This off-road brake cylinder's housing holds fluid at 207 bar, from -40 to +120 °C in mud and salt, and carries 3.2 kN of axial push and 0.48 kN across it into two M8 bolts. Measured from its plunger-end face, the bolts cross at 27.5 and 75.5 mm, 23 mm off the axis, through a frame face 6 mm beside it; a 13.95 mm piston strokes 16 mm, its front seal edge starting at 40.5 mm and its rear seal reaching 32.5 mm, and rests on a 20.6 x 1.5 mm washer behind a DIN 472 21 x 1 circlip at 3.9 mm, outside which sits a 21.8 mm rubber wiper with a 23 mm bead. At 92 mm an M14 x 1.5 fitting seals on a 19.3 mm washer, and at 40 mm, parallel to the bolts, a 15.6 mm rubber grommet with a 16.8 mm bead brings reservoir fluid, which the front seal must shut off within 3 mm; 50,000 a year.

At 207 bar the casting must be tight, and 50,000 a year pays for a steel die, so the body is gravity die cast in A356, heat treated to T6, then machined and honed. Hoop stress is 67 MPa in the neck and 54 MPa under the socket, where the small port's edge can treble it, close to yield.

The die parts through both 12 mm thick lugs and the rib joining them. The inlet boss points along the pull, so it needs no slide.

The 0.7 mm compensating port at 42 mm is passed after 1.85 mm of travel. The 3 mm feed port at 35 mm stays 1 mm ahead of the rear seal. Both open into a 15 mm socket, wide enough for a 10 mm drill chuck over the small port.

The wiper's bead groove is 0.8 mm wide, so the 1 mm circlip slides past it to its own. The socket's groove is 3 mm wide, which leaves the grommet's bead room to move as the rubber is squeezed.

The model, in build123d:

```python
"""Body."""

from math import cos, radians, tan
from build123d import *

BREAK, FINE_BREAK = 0.5, 0.2  # edge chamfers
BODY_L = 92
COLLAR_D, COLLAR_L, COLLAR_BLEND = 28.5, 7.5, 3
BARREL_D, BARREL_Y = 23, 77.5
NECK_D, NECK_Y = 19.3, 81.5
BOSS_D, BOSS_FLATS, BOSS_Y, BOSS_X = 25, 22.6, 40, 25
LUG_Y, LUG_PITCH, LUG_Z = 27.5, 48, 23
LUG_R, LUG_T, LUG_FLANK = 7.5, 12, 14
LUG_HOLE = 8.5  # for M8 frame bolts
RIB_T, RIB_Z, RIB_R = 4, 22, 1.5
DRAFT, BOSS_DRAFT, BLEND_R, ROOT_R, EDGE_R = 3, 1.5, 2, 1.5, 1.2
SEAM_W, SEAM_H, SEAM_RISE, SEAM_RUN, SEAM_Y = 1.6, 0.2, 0.3, 0.7, 2.5
LUG_STATIONS = (LUG_Y, LUG_Y + LUG_PITCH)
DRILL_POINT = 140
BORE, BORE_Y = 14, 66  # honed to H7 and Ra 0.4
BORE_DRILL, BORE_DRILL_Y, BORE_LEAD = 13.8, 67, 1.2
MOUTH_D, MOUTH_Y = 21, 6.8
GROOVE_D, GROOVE_W, GROOVE_Y = 22, 1.1, 3.9  # for a circlip DIN 472 21 x 1
THREAD_D, THREAD_P, TAP_DEPTH = 14, 1.5, 22  # M14 x 1.5
SOCKET_D, SOCKET_X = 15, 10.5  # leaves 5 mm round the compensating port for its drill's chuck
CATCH_GROOVE = 0.8  # depth of the grooves that hold the wiper's and the grommet's beads
WIPER_GROOVE_Y, WIPER_GROOVE_W = 1.3, 0.8  # narrower than the circlip, which slides over it
SOCKET_GROOVE_X, SOCKET_GROOVE_W = 16, 3  # wide enough for the bead to move in as the grommet grows
FEED_D, FEED_Y = 3, 35
VENT_D, VENT_Y = 0.7, 42  # compensating port, open at rest, its near edge 1.15 mm ahead of the front seal's
VENT_X = 8  # the feed port's drill sinks the compensating port's mouth to here


def drill_point(d):
    return d / 2 / tan(radians(DRILL_POINT / 2))


def lug_outline():
    flank = radians(LUG_FLANK)
    foot = LUG_R / cos(flank) + LUG_Z * tan(flank)
    with BuildSketch() as lug:
        with BuildLine():
            crown = CenterArc((0, LUG_Z), LUG_R, LUG_FLANK, 180 - 2 * LUG_FLANK)
            Polyline(crown @ 1, (-foot, 0), (foot, 0), crown @ 0)
        make_face()
    return lug.sketch


def barrel_outline():
    with BuildSketch() as barrel:
        Polygon((0, 0), (BODY_L, 0), (BODY_L, NECK_D / 2), (NECK_Y, NECK_D / 2), (BARREL_Y, BARREL_D / 2),
                (COLLAR_L + COLLAR_BLEND, BARREL_D / 2), (COLLAR_L, COLLAR_D / 2), (0, COLLAR_D / 2), align=None)
        fillet([v for v in barrel.vertices() if v.Y > 0 and v.X < BODY_L], BLEND_R)
    return barrel.sketch


def make_lugs():
    """Both lugs and the rib between them, on one side of the die's parting."""
    with BuildPart() as lug:
        with BuildSketch(Plane.YZ):
            add(lug_outline())
        extrude(amount=LUG_T / 2)
        draft([f for f in lug.faces() if f.normal_at().Z > 0.1], Plane.YZ, DRAFT)
        fillet(lug.edges().group_by(Axis.X)[-1].sort_by(Axis.Z)[1:], EDGE_R)
    with BuildPart() as lugs:
        with Locations(*[(0, y, 0) for y in LUG_STATIONS]):
            add(lug.part)
        with BuildSketch(Plane.XZ.offset(-LUG_Y)) as rib:
            Rectangle(RIB_T / 2, RIB_Z, align=Align.MIN)
            fillet(rib.vertices().sort_by_distance((RIB_T, RIB_Z))[0], RIB_R)
        extrude(amount=-LUG_PITCH)
        fillet([e for e in lugs.edges(Select.NEW) if min(e.center().X, e.center().Z) > 0.1], BLEND_R)
    return lugs.part


def make_side(inlet):
    """The casting on one side of the die's parting, with or without the inlet boss."""
    with BuildPart() as side:
        with BuildSketch(Plane.YZ):
            add(barrel_outline())
        revolve(axis=Axis.Y, revolution_arc=180)
        if inlet:
            with BuildSketch(Plane.YZ):
                with Locations((BOSS_Y, 0)):
                    Circle(BOSS_D / 2)
                    Rectangle(2 * BOSS_D, BOSS_FLATS, mode=Mode.INTERSECT)
            extrude(amount=BOSS_X, taper=BOSS_DRAFT)
            fillet([e for e in side.edges(Select.NEW) if e.center().X > 0.1], BLEND_R)
            fillet(side.edges().group_by(Axis.X)[-1], EDGE_R)
        add(make_lugs())
        fillet([e for e in side.edges(Select.NEW) if e.center().X > 0.1], ROOT_R)
    return side.part


def make_seam():
    """The low ridge that the die's parting leaves along barrel, lugs and rib."""
    with BuildPart() as seam:
        with BuildSketch(Plane.YZ) as outline:
            add(barrel_outline())
            mirror(about=Plane.XZ)
            with Locations(*[(y, 0) for y in LUG_STATIONS]):
                add(lug_outline())
            with Locations((LUG_Y, 0)):
                Rectangle(LUG_PITCH, RIB_Z, align=Align.MIN)
            fillet([v for v in outline.vertices() if 0 < v.Y < LUG_Z and -2 * LUG_R < v.X - LUG_Y < LUG_PITCH + 2 * LUG_R], BLEND_R)
            offset(amount=SEAM_H)
            with Locations((SEAM_Y, 0)):
                Rectangle(BODY_L - SEAM_Y - BREAK, 4 * LUG_Z, align=(Align.MIN, Align.CENTER), mode=Mode.INTERSECT)
        extrude(amount=SEAM_W / 2, both=True)
        for end in (0, -1):
            flank = seam.faces().sort_by(Axis.X)[end]
            chamfer(flank.edges(), SEAM_RISE, SEAM_RUN, reference=flank)
    return seam.part


def make_casting():
    with BuildPart() as casting:
        add(make_seam())
        add(make_side(inlet=True))
        add(make_side(inlet=False).mirror(Plane.YZ))
    return casting.part


tap_r = (THREAD_D - THREAD_P) / 2
point = drill_point(BORE_DRILL - 2 * tap_r)
with BuildPart() as body:
    add(make_casting())
    with BuildSketch():  # mouth with its two grooves, bore and outlet thread
        Polygon((0, 0), (MOUTH_D / 2 + BREAK, 0), (MOUTH_D / 2, BREAK), (MOUTH_D / 2, GROOVE_Y),
                (GROOVE_D / 2, GROOVE_Y), (GROOVE_D / 2, GROOVE_Y + GROOVE_W), (MOUTH_D / 2, GROOVE_Y + GROOVE_W),
                (MOUTH_D / 2, MOUTH_Y), (BORE / 2 + BORE_LEAD * tan(radians(30)), MOUTH_Y), (BORE / 2, MOUTH_Y + BORE_LEAD),
                (BORE / 2, BORE_Y), (BORE_DRILL / 2, BORE_Y), (BORE_DRILL / 2, BORE_DRILL_Y), (tap_r, BORE_DRILL_Y + point),
                (tap_r, BODY_L - TAP_DEPTH), (THREAD_D / 2, BODY_L - TAP_DEPTH), (THREAD_D / 2, BODY_L - FINE_BREAK),
                (THREAD_D / 2 + FINE_BREAK, BODY_L), (0, BODY_L), align=None)
        with Locations((0, WIPER_GROOVE_Y)):
            Rectangle(MOUTH_D / 2 + CATCH_GROOVE, WIPER_GROOVE_W, align=Align.MIN)
    revolve(axis=Axis.Y, mode=Mode.SUBTRACT)
    with Locations(Plane.YZ.offset(BOSS_X)):  # grommet socket and the two ports
        with Locations((BOSS_Y, 0)):
            CounterSinkHole(SOCKET_D / 2, SOCKET_D / 2 + BREAK, BOSS_X - SOCKET_X, 90)
        with Locations((FEED_Y, 0)):
            Hole(FEED_D / 2, BOSS_X)
    with Locations(Plane.YZ.offset(VENT_X + drill_point(FEED_D))), Locations((VENT_Y, 0)):
        CounterSinkHole(VENT_D / 2, FEED_D / 2, VENT_X, DRILL_POINT)
    with BuildSketch(Plane.YZ.offset(SOCKET_GROOVE_X)):
        with Locations((BOSS_Y, 0)):
            Circle(SOCKET_D / 2 + CATCH_GROOVE)
    extrude(amount=SOCKET_GROOVE_W, mode=Mode.SUBTRACT)
    with Locations(Plane.YZ), Locations(*[(y, LUG_Z) for y in LUG_STATIONS]):
        Hole(LUG_HOLE / 2, LUG_T)

result = body.part
```
